This part houses the gears of a small servo and carries its motor and circuit board. Datum: output axis, with z = 0 on the back and x towards the motor.

- Output bush: 12 mm outside, flange 16 × 2, seated at z 2, body reaching z −4; 710 N.
- Pinion bushes, flanges seated at z 2.8: 4.5 mm outside at (25.6, −10.0); 5.5 mm at (14.5, −8.1) and (16.5, 6.1); up to 750 N.
- Motor: face at x 38, axis y 0, z 9.5, boss 13 mm. Two of its four M3 threads, 19 mm apart across y, take screws from inside.
- Cover: joint at z 25; M2.5 screws at x −17 and 35, y ±17; 2.5 mm dowels at x 4, y ±17. Its tongue closes the case's end at x −20, down to z 5.25, where it is 25.5 mm wide.
- Board standoffs: M3 studs at x −11 and 29, y ±14, seated at z −2.5.
- The largest gear is 27.4 mm across, on the output axis.
- Greased inside, dry room outside, light; 3,000 a year.

Five bearing and motor seats must keep their places in one light body, and 3,000 a year pays for a die. I cast it in A380 and machine only the seats, holes, threads and joint faces.

The side walls are 1.5 mm at the joint and the floor 2.3 mm, with 2° of draft inside and 1° outside. The floor is too thin to hold a bush, so bosses grow outwards: a stepped neck reaches z −4 and gives the output bush 6 mm of seat. The standoff boss nearest the first pinion runs into that shaft's boss as one lobe.

The motor's screws start inside, so the opposite end has a window 26 mm wide. A straight driver and both screw heads pass through it. The motor wall is thicker, and its head seats are faced to leave exactly 3 mm under each screw.

Posts along the walls take the cover's screws and dowels outside the gears' circles. Each bush seat has a chamfered mouth, so that the flange lies flat.

CAD program (CadQuery, mm):

```python
"""Gear case."""

import math
import cadquery as cq

LEAD_IN = 0.3  # chamfer at the mouths of the threads, the dowel holes and the motor's pilot
DRILL_POINT = 140
CASE_L, CASE_W, CASE_H = 58, 40, 25
CASE_R, EDGE_R, ROOT_R = 2.5, 0.8, 0.8
FREE_END = -20  # from the output axis
MOTOR_END = FREE_END + CASE_L
WALL, MOTOR_WALL, FLOOR = 1.5, 2.6, 2.3
DRAFT_OUT, DRAFT_IN, DRAFT_BOSS = 1, 2, 6
WINDOW_W, WINDOW_SILL, WINDOW_DRAFT = 26, 5, 1.5  # the motor's screws ride through it on a straight driver
FIXING_X, FIXING_Y = 40, 28
FIXINGS = [(FREE_END + CASE_L / 2 + i * FIXING_X / 2, j * FIXING_Y / 2) for i in (-1, 1) for j in (-1, 1)]
FIXING_BOSS_D, STANDOFF_BOSS_H = 7.6, 2.5
CORNER_INSET, POST_W, POST_L, POST_R = 3, 5.2, 3.5, 1.68
CORNERS = [(x, j * (CASE_W / 2 - CORNER_INSET)) for x in (FREE_END + CORNER_INSET, MOTOR_END - CORNER_INSET) for j in (-1, 1)]
DOWEL_X, DOWEL_POST_L, DOWEL_D, DOWEL_L = 4, 5, 2.5, 8  # two dowels locate the cover, one in a hole and one in a slot
DOWEL_PRESS = 0.02
DOWELS = [(DOWEL_X, j * (CASE_W / 2 - CORNER_INSET)) for j in (-1, 1)]
CORNER_THREAD = 2.5
CORNER_DRILL = 2.05
CORNER_THREAD_DEPTH, CORNER_DRILL_DEPTH = 7, 8.5
REAR_BOSS_D, REAR_BOSS_H, REAR_NECK_D, REAR_NECK_H = 21, 2.5, 16.5, 4
SHAFT_BOSS_D, SHAFT_BOSS_H, BOSS_EDGE_R = 7.2, 3, 0.5
MOTOR_AXIS = 9.5  # above the case's back
MOTOR_SCREW_SPAN, MOTOR_SCREW_CLEAR, MOTOR_SCREW_GRIP = 19, 3.4, 3  # the inner pair of M3 in the motor's face
HEAD_SEAT_D, PILOT_DEPTH = 6.5, 4  # the seats of the screws' heads are faced through the window
COVER_T = 2
COVER_FACE = CASE_H + COVER_T
DOWEL_FOOT = COVER_FACE - DOWEL_L
BUSH_OD = 12
BUSH_SEAT = 2
BUSH_POCKET = 16.6
SMALL_BUSH, MEDIUM_BUSH = (3, 4.5, 7), (4, 5.5, 9)  # wrapped bushes of the pinions, ISO 3547: bore, seat, flange
WRAPPED_T = 0.75
BUSH_MOUTH, WRAPPED_MOUTH = 0.5, WRAPPED_T  # chamfers of the seats, which clear the root of a flange and the bend of a wrapped one
SEAT_DEPTH, POST_TOP = 3.5, 2.8
CORE_STOCK, REAM_STOCK, REAM_SHORT = 0.5, 0.2, 0.5
WORM_MODULE = 0.5
WORM_D = 6.5
WORM_WHEEL_TEETH = 27
WORM_ANGLE = math.degrees(math.asin(WORM_MODULE / WORM_D))  # 4.4 degrees: it locks from a friction of 0.073
WORM_LEAD = math.pi * WORM_MODULE / math.cos(math.radians(WORM_ANGLE))
WORM_WHEEL_D = WORM_WHEEL_TEETH * WORM_LEAD / math.pi
FIRST_MODULE = 0.5
FIRST_PINION_TEETH = 12
SECOND_WHEEL_TEETH = 33
SECOND_MODULE = 0.7
SECOND_PINION_TEETH = 10
THIRD_WHEEL_TEETH = 31
OUTPUT_MODULE = 0.8
THIRD_PINION_TEETH = 11
OUTPUT_GEAR_TEETH = 33
FIRST_CENTRES = FIRST_MODULE * (FIRST_PINION_TEETH + SECOND_WHEEL_TEETH) / 2
SECOND_CENTRES = SECOND_MODULE * (SECOND_PINION_TEETH + THIRD_WHEEL_TEETH) / 2
OUTPUT_CENTRES = OUTPUT_MODULE * (THIRD_PINION_TEETH + OUTPUT_GEAR_TEETH) / 2
FIRST_X, SECOND_BEARING = 25.6, 170  # the first shaft, and the direction from it to the second


def polar(centre, radius, degrees):
    return centre[0] + radius * math.cos(math.radians(degrees)), centre[1] + radius * math.sin(math.radians(degrees))


def bearing(start, end):
    return math.degrees(math.atan2(end[1] - start[1], end[0] - start[0]))


OUTPUT_AT = (0, 0)
FIRST_AT = (FIRST_X, -(WORM_D + WORM_WHEEL_D) / 2)
SECOND_AT = polar(FIRST_AT, FIRST_CENTRES, SECOND_BEARING)
SECOND_SPAN = math.dist(OUTPUT_AT, SECOND_AT)
THIRD_SWING = math.degrees(math.acos((OUTPUT_CENTRES**2 + SECOND_SPAN**2 - SECOND_CENTRES**2) / (2 * OUTPUT_CENTRES * SECOND_SPAN)))
THIRD_AT = polar(OUTPUT_AT, OUTPUT_CENTRES, bearing(OUTPUT_AT, SECOND_AT) + THIRD_SWING)
SHAFTS = [(FIRST_AT, SMALL_BUSH), (SECOND_AT, MEDIUM_BUSH), (THIRD_AT, MEDIUM_BUSH)]  # place, bush
LOBE_AT = min(FIXINGS, key=lambda place: math.dist(place, FIRST_AT))  # this standoff's boss runs into the first shaft's
MOTOR_PILOT = 13.05
STANDOFF_THREAD = 3


def slope(degrees):
    return math.tan(math.radians(degrees))


def turned(outline):
    """A solid of revolution about z from (radius, z) corners."""
    return cq.Workplane("XZ").polyline(outline).close().revolve(360, (0, 0, 0), (0, 1, 0))


def blind_hole(d, depth, drill_d, drill_depth, flat=False, mouth=LEAD_IN):
    """A reamed or tapped hole below z = 0: lead-in, finished length, and the drill's end."""
    point = 0 if flat else drill_d / 2 / slope(DRILL_POINT / 2)
    return turned([(0, 0), (d / 2 + mouth, 0), (d / 2, -mouth), (d / 2, -depth), (drill_d / 2, -depth), (drill_d / 2, -drill_depth), (0, -drill_depth - point)])


def wrapped_seat(d):
    """The blind seat of a pinion's bush, H7."""
    return blind_hole(d, SEAT_DEPTH, d - REAM_STOCK, SEAT_DEPTH + REAM_SHORT, flat=True, mouth=WRAPPED_MOUTH)


def through_hole(d, length, mouth=LEAD_IN):
    """A hole below z = 0 with a lead-in at its mouth."""
    return turned([(0, 0), (d / 2 + mouth, 0), (d / 2, -mouth), (d / 2, -length), (0, -length)])


def boss(d, height, edge=0):
    """A cast boss on z = 0, d across at its foot; the outer edge of a hanging one may be rounded."""
    top = (d / 2 - abs(height) * slope(DRAFT_BOSS), height)
    solid = turned([(0, 0), (d / 2, 0), top, (0, height)])
    if edge:
        solid = solid.faces("<Z").edges().fillet(edge)
    return solid


def core_pin(d, length):
    """The die's pin that cores a blind hole: its tip on z = 0, d across at its root."""
    pin = turned([(0, 0), (d / 2 - length * slope(DRAFT_IN), 0), (d / 2, length), (0, length)])
    return pin.faces("<Z").edges().fillet(ROOT_R)


def case_outside():
    """The gear case as its die's cavity forms it."""
    longer = 0.8  # draft and stock of the motor's face
    outside = (
        cq.Workplane("XY", origin=(FREE_END + (CASE_L + longer) / 2, 0, CASE_H))
        .placeSketch(cq.Sketch().rect(CASE_L + longer, CASE_W).vertices().fillet(CASE_R))
        .extrude(-CASE_H, taper=DRAFT_OUT)
        .faces("<Z")
        .edges()
        .fillet(EDGE_R)
    )
    for x, y in FIXINGS:
        if (x, y) != LOBE_AT:
            outside = outside.union(boss(FIXING_BOSS_D, -STANDOFF_BOSS_H).rotate((0, 0, 0), (0, 0, 1), 45).translate((x, y, 0)))
    lobe = (
        cq.Workplane("XY", origin=((LOBE_AT[0] + FIRST_AT[0]) / 2, (LOBE_AT[1] + FIRST_AT[1]) / 2, 0))
        .slot2D(math.dist(LOBE_AT, FIRST_AT) + FIXING_BOSS_D, FIXING_BOSS_D, bearing(LOBE_AT, FIRST_AT))
        .extrude(-STANDOFF_BOSS_H, taper=DRAFT_BOSS)
    )
    outside = outside.union(lobe)
    for x, y in (SECOND_AT, THIRD_AT):
        outside = outside.union(boss(SHAFT_BOSS_D, -SHAFT_BOSS_H, BOSS_EDGE_R).rotate((0, 0, 0), (0, 0, 1), 45).translate((x, y, 0)))
    outside = outside.union(boss(REAR_BOSS_D, -REAR_BOSS_H, BOSS_EDGE_R))
    inside = CASE_R - 0.5  # leaves out the outline of the back
    roots = cq.selectors.BoxSelector(
        (FREE_END + inside, -CASE_W / 2 + inside, -1e-3),
        (MOTOR_END - inside, CASE_W / 2 - inside, 1e-3),
    )
    outside = outside.edges(roots).fillet(ROOT_R)
    return outside.union(boss(REAR_NECK_D, -REAR_NECK_H, BOSS_EDGE_R))


def case_room():
    """The inside of the gear case as its die's core forms it: room, window and the cored seats of the bushes."""
    left, right, side = FREE_END + WALL, MOTOR_END - MOTOR_WALL, CASE_W / 2 - WALL
    post = CASE_W / 2 - POST_W
    before, after = DOWEL_X - DOWEL_POST_L / 2, DOWEL_X + DOWEL_POST_L / 2
    half = [(left, post), (left + POST_L, post), (left + POST_L, side), (before, side), (before, post), (after, post), (after, side),
            (right - POST_L, side), (right - POST_L, post), (right, post)]
    corners = [(x, -y) for x, y in half] + half[::-1]
    outline = cq.Sketch().polygon(corners + corners[:1]).vertices().fillet(POST_R)
    room = (
        cq.Workplane("XY", origin=(0, 0, CASE_H))
        .placeSketch(outline)
        .extrude(FLOOR - CASE_H, taper=DRAFT_IN)
        .faces("<Z")
        .edges()
        .fillet(ROOT_R)
    )
    for (x, y), (_, seat, flange) in SHAFTS:  # low, cored posts under the pinions' bushes
        room = room.cut(boss(flange + 0.2, POST_TOP - FLOOR).translate((x, y, FLOOR)))
        room = room.union(core_pin(seat - CORE_STOCK, SEAT_DEPTH).translate((x, y, POST_TOP - SEAT_DEPTH)))
    wide = WINDOW_W / 2 + (CASE_H - WINDOW_SILL) * slope(WINDOW_DRAFT)
    window = (
        cq.Sketch()
        .polygon([(-WINDOW_W / 2, WINDOW_SILL), (WINDOW_W / 2, WINDOW_SILL), (wide, CASE_H), (-wide, CASE_H), (-WINDOW_W / 2, WINDOW_SILL)])
        .vertices("<Y")
        .fillet(ROOT_R)
    )
    room = room.union(cq.Workplane("YZ", origin=(FREE_END - 1, 0, 0)).placeSketch(window).extrude(WALL + 3))
    return room.union(boss(BUSH_OD - CORE_STOCK, -FLOOR - REAR_NECK_H).translate((0, 0, FLOOR)))


case = case_outside().cut(case_room())
case = case.cut(cq.Workplane("YZ", origin=(MOTOR_END, 0, 0)).rect(4 * CASE_W, 4 * CASE_W).extrude(10))  # the motor's face

# seat of the rear bush, 12 H7
case = case.cut(cq.Workplane("XY", origin=(0, 0, BUSH_SEAT)).circle(BUSH_POCKET / 2).extrude(FLOOR - BUSH_SEAT))
case = case.cut(through_hole(BUSH_OD, BUSH_SEAT + REAR_NECK_H, BUSH_MOUTH).translate((0, 0, BUSH_SEAT)))

for (x, y), (_, seat, _) in SHAFTS:
    case = case.cut(wrapped_seat(seat).translate((x, y, POST_TOP)))

dowel_hole = blind_hole(DOWEL_D - DOWEL_PRESS, CASE_H - DOWEL_FOOT, DOWEL_D - REAM_STOCK, CASE_H - DOWEL_FOOT + REAM_SHORT)
for x, y in DOWELS:
    case = case.cut(dowel_hole.translate((x, y, CASE_H)))

corner_hole = blind_hole(CORNER_THREAD, CORNER_THREAD_DEPTH, CORNER_DRILL, CORNER_DRILL_DEPTH)
for x, y in CORNERS:
    case = case.cut(corner_hole.translate((x, y, CASE_H)))

standoff_hole = through_hole(STANDOFF_THREAD, STANDOFF_BOSS_H + FLOOR + 0.1).rotate((0, 0, 0), (1, 0, 0), 180)
for x, y in FIXINGS:
    case = case.cut(standoff_hole.translate((x, y, -STANDOFF_BOSS_H)))

# pilot and screws of the motor
case = case.cut(through_hole(MOTOR_PILOT, PILOT_DEPTH).rotate((0, 0, 0), (0, 1, 0), 90).translate((MOTOR_END, 0, MOTOR_AXIS)))
motor_face = cq.Workplane("YZ", origin=(MOTOR_END, 0, MOTOR_AXIS))
case = case.cut(motor_face.rarray(MOTOR_SCREW_SPAN, 1, 2, 1).circle(MOTOR_SCREW_CLEAR / 2).extrude(-MOTOR_SCREW_GRIP))

# seats of their heads
head_face = cq.Workplane("YZ", origin=(MOTOR_END - MOTOR_SCREW_GRIP, 0, MOTOR_AXIS))
case = case.cut(head_face.rarray(MOTOR_SCREW_SPAN, 1, 2, 1).circle(HEAD_SEAT_D / 2).extrude(-1))

result = case
```
